We need the rear half of the wall of a 320 mm square extractor cabinet, 500 a year; it meets the front half at the middle of each side, and our press brake can't work inside a tall closed box. From the cabinet's centre at its bottom edge, it holds two 317.2 mm square pans (one with its wall edges up at 157.5 mm, one with them down at 271.6), a base on M4 screws at x = −150, 0 and 150, y = 152, and a latch on two 3 mm rivets at x = 0, heights 343 and 355, that pulls up with 130 N. A 305 mm square filter drops in to stand from 290 to 400 mm and must be guided to about 1 mm, and a lid 323.6 mm square inside, with its edge at 365, must be centred to about 0.5 mm.

A U-shaped half keeps every fold open to the brake, and a butt weld down each side closes the cabinet. It is 1.2 mm DC01, turret punched, folded and powder coated after welding. Two rivets share 130 N: 65 / (3 × 1.2) = 18 MPa of bearing in the wall.

The other features come from punch and brake as well:

- The rim turns in as an open hem at 165°. Its 11 mm leg slopes inward and leaves 1.1 mm beside the filter, so it works as a funnel.
- Four dimples, 1.2 mm high, leave the lid 0.6 mm a side before paint.
- Four half-shears, 5 mm across and 0.7 mm high, touch the pans' wall edges and set them level for welding.
- A 20 mm bottom flange has 5.4 mm holes for M4 clinch nuts, with corner reliefs where the flanges meet.

CAD program (FreeCAD, mm):

```python
"""Rear shell."""

import math

import FreeCAD as App
import Part
from FreeCAD import Vector

SKIN = 1.2
PLATE = 1.5
M3_CLEAR = 3.2
M4_CLINCH = 5.4
BODY = 320
BODY_H, FLANGE, WALL_FLANGE, RELIEF = 380, 20, 15, 3
PEG_D, PEG_H, PEG_Y = 5, 0.7, 120  # half-shears in the side walls set deck and seat level for welding
HEM_ANGLE, HEM_R, HEM_LEG, HEM_FROM, HEM_TO = 165, 0.6, 11, 15, 120  # the rim funnels the cassette to within 1 of centre
DIMPLE_D, DIMPLE_H, DIMPLE_AT, DIMPLE_Z = 4, 1.2, 138, 374  # they centre the coated lid within 0.5
BASE_SCREW_X, BASE_SCREW_Y = (-150, 0, 150), 152
LID_EDGE = 365  # the latched height; undone, the gaskets lift the lid by 3
SQUEEZED = 3.4
INLET_GAP = 3.5
FILTER_H = 110
FILTER_TOP = 400
FILTER_Z = FILTER_TOP - FILTER_H
SEAT_Z = FILTER_Z - SQUEEZED
SCROLL_Z = 42
SCROLL_H = 94
SPACER_L = PLATE + INLET_GAP
DECK_Z = SCROLL_Z + SCROLL_H + PLATE + SPACER_L
RIVET_Z = (-10, -22)


def face(curves):
    """Face inside a closed chain of curves."""
    return Part.Face(Part.Wire([curve.toShape() for curve in curves]))


def flange():
    """Section of a bottom flange and its fold, in (out, z)."""
    half, fold = BODY / 2, 2 * SKIN

    def bend(radius):
        """Middle of the fold's arc."""
        a = math.radians(45)
        return Vector(half - fold + radius * math.cos(a), 0, fold - radius * math.sin(a))

    a = Vector(half - FLANGE, 0, 0)
    b = Vector(half - fold, 0, 0)
    c = Vector(half, 0, fold)
    d = Vector(half, 0, 2 * fold)
    e = Vector(half - SKIN, 0, 2 * fold)
    f = Vector(half - SKIN, 0, fold)
    g = Vector(half - fold, 0, SKIN)
    h = Vector(half - FLANGE, 0, SKIN)
    return face([
        Part.LineSegment(a, b),
        Part.Arc(b, bend(fold), c),
        Part.LineSegment(c, d),
        Part.LineSegment(d, e),
        Part.LineSegment(e, f),
        Part.Arc(f, bend(SKIN), g),
        Part.LineSegment(g, h),
        Part.LineSegment(h, a),
    ])


def hem():
    """Section of the open hem, in (out, z)."""
    inner, outer = HEM_R, HEM_R + SKIN

    def at(radius, angle, leg=0):
        """Point on the bend, or on the leg that leaves it there."""
        a = math.radians(angle)
        return Vector(
            BODY / 2 - outer + radius * math.cos(a) - leg * math.sin(a),
            0,
            BODY_H + radius * math.sin(a) + leg * math.cos(a),
        )

    return face([
        Part.Arc(at(outer, 0), at(outer, HEM_ANGLE / 2), at(outer, HEM_ANGLE)),
        Part.LineSegment(at(outer, HEM_ANGLE), at(outer, HEM_ANGLE, HEM_LEG)),
        Part.LineSegment(at(outer, HEM_ANGLE, HEM_LEG), at(inner, HEM_ANGLE, HEM_LEG)),
        Part.LineSegment(at(inner, HEM_ANGLE, HEM_LEG), at(inner, HEM_ANGLE)),
        Part.Arc(at(inner, HEM_ANGLE), at(inner, HEM_ANGLE / 2), at(inner, 0)),
        Part.LineSegment(at(inner, 0), at(outer, 0)),
    ])


def rounded_box(width, depth, radius):
    """Box of the body's height with its two upright edges at the back rounded."""
    box = Part.makeBox(width, depth, BODY_H, Vector(-width / 2, 0, 0))
    edges = [
        edge for edge in box.Edges
        if edge.BoundBox.ZLength > BODY_H / 2 and abs(edge.CenterOfMass.y - depth) < 0.001
    ]
    return box.makeFillet(radius, edges)


def half_shell():
    """Half of the cabinet's wall, with bottom flanges for the base, an open hem inside its rim and holes for a latch."""
    # The halves meet in a butt weld down the middle of each side
    half, fold = BODY / 2, 2 * SKIN
    dimples = [(Vector(side * x, y, DIMPLE_Z), Vector(*way)) for side in (-1, 1)
               for x, y, way in ((DIMPLE_AT, half, (0, 1, 0)), (half, DIMPLE_AT, (side, 0, 0)))]
    pegs = [(PEG_Y, z) for z in (DECK_Z + WALL_FLANGE + PEG_D / 2, SEAT_Z - WALL_FLANGE - PEG_D / 2)]

    inside = rounded_box(BODY - 2 * SKIN, half - SKIN, SKIN)
    shell = rounded_box(BODY, half, fold).cut(inside)

    # corner reliefs
    for y, width in ((half, 2 * fold), (0, 2 * (half - FLANGE))):
        shell = shell.cut(Part.makeBox(BODY, width, fold + SKIN, Vector(-half, y - width / 2, 0)))

    for section, front, start, end in (
        (flange(), half - fold - SKIN / 3, 0, half - FLANGE - RELIEF),
        (hem(), HEM_TO, HEM_FROM, HEM_TO),
    ):
        across = section.rotated(Vector(0, 0, 0), Vector(0, 0, 1), 90).translated(Vector(-front, 0, 0))
        shell = shell.fuse(across.extrude(Vector(2 * front, 0, 0)))
        strip = section.translated(Vector(0, start, 0)).extrude(Vector(0, end - start, 0))
        shell = shell.fuse(strip).fuse(strip.mirror(Vector(0, 0, 0), Vector(1, 0, 0)))
    shell = shell.removeSplitter()

    for point, way in dimples:
        cone = Part.makeCone(DIMPLE_D / 2 + DIMPLE_H, DIMPLE_D / 2, DIMPLE_H, point, way)
        shell = shell.fuse(cone).cut(cone.translated(way * -SKIN))

    for side in (-1, 1):
        for y, z in pegs:
            point, way = Vector(side * half, y, z), Vector(-side, 0, 0)
            shell = shell.fuse(Part.makeCylinder(PEG_D / 2, SKIN + PEG_H, point, way))
            shell = shell.cut(Part.makeCylinder(PEG_D / 2, PEG_H, point, way))

    base_screws = [Part.makeCylinder(M4_CLINCH / 2, SKIN, Vector(x, BASE_SCREW_Y, 0)) for x in BASE_SCREW_X]
    rivets = [
        Part.makeCylinder(M3_CLEAR / 2, SKIN, Vector(0, half, LID_EDGE + z), Vector(0, -1, 0))
        for z in RIVET_Z
    ]
    for hole in base_screws + rivets:
        shell = shell.cut(hole)
    return shell.removeSplitter()


result = half_shell()
Part.show(result)
```
